Close the outboard side of a swinging wheel gearbox and carry the wheel's main bearing. Datum: motor axis at the gearbox's inboard face; x toward the axle, z outboard, mm.
- Case rim at z 19.2, 27 wide with round ends about x 0 and 48.6; bosses for 2.2 mm screws at (16.7, ±9.8), (63.9, 0).
- Gear pins, 2 mm, at x 10.5, 21, 34.2 end at z 16.8, 18.7, 22.25. Their gears end at z 9.05, 13.55, 19.05.
- Axle, 6 mm, at x 48.6 in a bush 10 × 6 from z 19.2: 152 N.
- The axle's gear has its toothed face at z 18.8; its hub, 9.4 mm, ends at z 19.05. Its gate leaves a stub on that face at r 9, which must not rub.
- Pivot: 6.6 bore in the chassis, z 21.2–23.9, on the motor axis; 24° of swing, 120 N.
- Case horns, 4 mm, at (1.8, ±18.5), end at z 19.2 in 2.3 mm pegs that reach z 20.8. The lower one must press a switch lever 3.4 from its axis, near z 17.5, when the wheel drops.
- The wheel's hub has a ring r 7.6–9.2 that ends at z 22.4. Hair must not reach the bush.

Left and right share the piece: 120,000 a year.

The cover is a 1.6 mm ABS plate with its bearings moulded on, so one piece sets the pivot, the axle and the pins' outer ends. It is symmetrical and fits both sides.

The bush is pressed into a boss 13.6 mm across. The seat grips it over 2.9 mm, so under 152 N the pressure on the plastic is 152/(10 × 2.9) = 5.2 MPa. The pivot's 6.4 mm trunnion bends at about 7 MPa under 120 N.

Three pins can't all locate two mouldings, so only the third has a round seat; the other two have slots 0.4 mm longer along the arm. Bosses on the first two reach down to 0.15 mm from their gears and steady the pins.

Round the bush boss stands a second ring, r 10.2 to 11.6. The wheel's ring turns between the two, so hair meets a labyrinth. Caps 6.8 mm across reach over both horns, steady them and press the switch lever.

The lug of the screw at x 63.9 widens to 10 mm where it meets the plate. Of the axle's 152 N this screw takes about 152 × 31.9/47.2 = 103 N, as the thin pins relieve it little. It sits 3 mm beyond the neck, which bends at 103 × 3/(1.6 × 10²/6) = 12 MPa; ABS yields at about 40. A plain round lug would meet the plate over only 3.1 mm, 2.1 mm from the screw, and bend at 103 × 2.1/(1.6 × 3.1²/6) = 84 MPa.

The case's boss for this screw has a thin neck too. Along the 7.9 mm that the screw grips, it meets the case's wall over about 2 mm, 2 mm from the screw, and bends at 103 × 2/(7.9 × 2²/6) = 39 MPa, which leaves no margin. The case's designer is asked to widen that neck to 6 mm, for 103 × 2.3/(7.9 × 6²/6) = 5 MPa.

The part in FreeCAD (millimetres):

```python
"""Gear cover."""

import math
import FreeCAD as App
import Part
from FreeCAD import Vector

DRAFT = 0.6
CLEAR_S = 2.4
BOSS_S = 5
PIN = 2
WHEEL_MESHES = [(0.5, 12, 30), (0.5, 12, 30), (0.6, 12, 32), (0.6, 12, 36)]  # module, pinion, wheel: 50 to 1
WHEEL_LEVELS = [(2.3, 5.3), (5.8, 8.8), (9.3, 13.3), (13.8, 18.8)]  # where each wheel's teeth lie
GEAR_PIN_L, GEAR_PIN_FEET = 16, (0.8, 2.7, 6.25)  # each pin is pressed home in the case
AXLE_GATE_R = 9
GEAR_PIN_SLOT = 0.4
GEAR_PIN_ROOM = 0.65
SHAFTS = [sum(m * (a + b) / 2 for m, a, b in WHEEL_MESHES[:k]) for k in range(1, 5)]
ARM = SHAFTS[-1]
ARM_R = 13.5
ARM_DEEP = 19.2
ARM_COVER = 20.8
TRUNNION_D = 6.4
HORN = 18.5
HORN_D = 4.2
HORN_SET, HORN_CAP_D, HORN_CAP_L = 1.8, 6.8, 4  # the horns stand off toward the axle, clear of the lift switch's hinge; a cap of the cover presses its lever's tip
ARM_SCREWS = [(16.7, 9.8), (16.7, -9.8), (ARM + 15.3, 0)]
AXLE_D = 6


def lean(height, angle=DRAFT):
    return abs(height) * math.tan(math.radians(angle))


def shape(points, z, at=(0, 0)):
    """A closed outline of straight lines, at height z."""
    corners = [Vector(at[0] + x, at[1] + y, z) for x, y in points]
    return Part.makePolygon(corners + corners[:1])


def slot(start, end, width, z):
    a, b = Vector(*start, z), Vector(*end, z)
    along = (b - a).normalize() * (width / 2)
    side = Vector(-along.y, along.x, 0)
    return Part.Wire([
        Part.LineSegment(a - side, b - side).toShape(),
        Part.Arc(b - side, b + along, b + side).toShape(),
        Part.LineSegment(b + side, a + side).toShape(),
        Part.Arc(a + side, a - along, a - side).toShape(),
    ])


def drafted(start, end, width, z0, z1, draft=DRAFT):
    """A slot raised or sunk from z0, where it is widest, to z1."""
    narrow = width - 2 * lean(z1 - z0, draft)
    return Part.makeLoft([slot(start, end, width, z0), slot(start, end, narrow, z1)], True, True)


def posts(points, d, z0, z1, draft=DRAFT):
    """Round posts, or the holes to cut, from z0, where they are widest, to z1."""
    high, way = abs(z1 - z0), Vector(0, 0, 1 if z1 > z0 else -1)
    feet = [Vector(*p, z0) for p in points]
    if draft:
        return [Part.makeCone(d / 2, d / 2 - lean(high, draft), high, foot, way) for foot in feet]
    return [Part.makeCylinder(d / 2, high, foot, way) for foot in feet]


def ring(low, top, z, high, at):
    """An upright ring; low and top are its inner and outer radii at each end."""
    foot = Vector(*at, z)
    return Part.makeCone(low[1], top[1], high, foot).cut(Part.makeCone(low[0], top[0], high, foot))


CENTRE = [(0, 0)]
SIDES = (1, -1)


def horns():
    return [(HORN_SET, s * HORN) for s in SIDES]


def gate_groove(r, at, face, deep):
    return ring((r - 1.3, r + 1.3), (r - 0.8, r + 0.8), face, deep, at)


axle = [(ARM, 0)]
lugs = [
    slot(*horns(), HORN_CAP_D, ARM_DEEP),
    shape([(10, 0), (2.2, HORN), (-2.2, HORN), (-10, 0), (-2.2, -HORN), (2.2, -HORN)], ARM_DEEP, (HORN_SET, 0)),
]
flare = shape([(-3.3, -5.3), (1.4, -1.9), (1.4, 1.9), (-3.3, 5.3)], ARM_DEEP, ARM_SCREWS[2])  # widens the end screw's lug to 10 at the plate
outlines = [slot((0, 0), (ARM, 0), 2 * ARM_R - 0.4, ARM_DEEP), *lugs, flare]
plates = [Part.Face(outline).extrude(Vector(0, 0, ARM_COVER - ARM_DEEP)) for outline in outlines]
plates += posts([ARM_SCREWS[2]], BOSS_S + 0.2, ARM_DEEP, ARM_COVER, 0)
cover = plates[0].fuse(plates[1:]).removeSplitter()

cover = cover.fuse(posts(horns(), HORN_CAP_D, ARM_DEEP, ARM_DEEP - HORN_CAP_L)).removeSplitter()
cover = cover.cut(posts(horns(), HORN_D + 0.3, ARM_DEEP - HORN_CAP_L, ARM_DEEP))
cover = cover.fuse(posts(CENTRE, 12, ARM_COVER, ARM_COVER + 0.4, 0)).removeSplitter()
cover = cover.fuse(posts(CENTRE, TRUNNION_D, ARM_COVER, ARM_COVER + 4.5)).removeSplitter()
cover = cover.cut(posts(CENTRE, 3.2, ARM_DEEP, ARM_COVER + 3))
cover = cover.fuse(posts(axle, 13.6, ARM_COVER, ARM_DEEP + 7)).removeSplitter()
cover = cover.fuse(ring((10.2, 11.6), (10.3, 11.5), ARM_COVER, 3.6, axle[0])).removeSplitter()  # labyrinth against hair
cover = cover.cut(gate_groove(AXLE_GATE_R, axle[0], ARM_DEEP, 0.5))
cover = cover.cut(posts(axle, 10.1, ARM_DEEP, ARM_DEEP + 3.1))
cover = cover.cut(posts(axle, 9.94, ARM_DEEP + 3.1, ARM_DEEP + 6, 0))
cover = cover.cut(posts(axle, AXLE_D + 1, ARM_DEEP + 6, ARM_DEEP + 7, 0))

ends = [foot + GEAR_PIN_L + GEAR_PIN_ROOM for foot in GEAR_PIN_FEET]


def seat(k, d, z0, z1, draft=DRAFT):
    if k < 2:
        half = GEAR_PIN_SLOT / 2
        return drafted((SHAFTS[k] - half, 0), (SHAFTS[k] + half, 0), d, z0, z1, draft)
    return posts([(SHAFTS[k], 0)], d, z0, z1, draft)[0]


for shaft, (_, high) in zip(SHAFTS[:2], WHEEL_LEVELS[1:]):
    cover = cover.fuse(posts([(shaft, 0)], 4.6 + GEAR_PIN_SLOT, ARM_DEEP, high + 0.4)).removeSplitter()
cover = cover.cut(posts([(SHAFTS[0], 0)], 2.2, ARM_COVER, ends[0] + 1.2, 1))
cover = cover.fuse(drafted((SHAFTS[2], 0), (SHAFTS[2] + 1.2, 0), 5, ARM_COVER, ends[2] + 1.2)).removeSplitter()
for k, (end, (_, high)) in enumerate(zip(ends, WHEEL_LEVELS[1:])):
    cover = cover.cut(seat(k, PIN + 0.02 + 2 * lean(end - high), high, end))
    cover = cover.cut(seat(k, PIN + 0.7, high + 0.4, high + 0.9, 35))
cover = cover.cut(posts(horns(), 2.7, ARM_DEEP, ARM_COVER, 0))
cover = cover.cut(posts(ARM_SCREWS, CLEAR_S, ARM_DEEP, ARM_COVER, 0))

result = cover.removeSplitter()
Part.show(result)
```
